A 10 kg fogger stands in a vehicle's cradle. The side lid of its case has a lip that hooks under the case's floor, and it must slide out lengthways while the fogger stays bolted down. This part makes the room for that lip. Places count from the part's middle.

- Above: the case's flat floor, with four M6 nuts at ±9 mm across and ±48 mm along.
- Below: the cradle's steel saddle, 4 mm thick. It has a tab 38 × 124 mm with matching holes, and level with it a bar 46 mm wide, which crosses the tab's middle and runs on under the lip, to 42 mm left of the middle.
- Screws: M6 × 12 from below. At least 4.5 mm must reach into floor and nut.
- The lid's lip is 1 mm thick. Its edge runs 21 mm to the left of the middle.
- Load: 300 N in a 3 g jolt.
- Outdoors, beside warm machinery; 120 a year.

Thickness is the only real decision. The 1 mm lip needs air above and below to slide, while the 12 mm screws lose 4 mm in the tab. At 3 mm the lip has 2 mm to spare and 5 mm of screw still reaches the nuts.

One plate does this better than four loose washers: it can't be lost or mixed up, and it spreads the 300 N over the thin floor. It covers the tab exactly, 38 × 124 mm with 6 mm corners, so its left edge ends 2 mm short of the lip. Four 6.6 mm holes pass the screws.

Aluminium 5052 needs no coating here and carries the load without trouble. The plate is laser-cut and is then finished.

The model, in CadQuery:

```python
"""Mount plate. It lifts the fogger's case off the saddle, so that the case's lid can slide.

X runs to the right, Y forward and Z up. The origin is not the part's middle, which lies at x = -57, y = 15; the underside is on z = 0.
"""

import cadquery as cq

SIDES = (-1, 1)
CLEAR = {3: 3.4, 4: 4.5, 5: 5.5, 6: 6.6, 8: 9, 10: 11, 12: 12.5}  # holes for screws
STAND_Y = 15
MOUNT_X, MOUNT_SIZE, MOUNT_T = -57, (38, 124), 3
MOUNT_SCREWS = [(MOUNT_X + i * 9, STAND_Y + k * 48) for i in SIDES for k in SIDES]


plate = (
    cq.Workplane("XY")
    .center(MOUNT_X, STAND_Y)
    .rect(*MOUNT_SIZE)
    .extrude(MOUNT_T)
    .edges("|Z")
    .fillet(6)
)
screw_holes = cq.Workplane("XY").pushPoints(MOUNT_SCREWS).circle(CLEAR[6] / 2).extrude(MOUNT_T)

result = plate.cut(screw_holes)
```
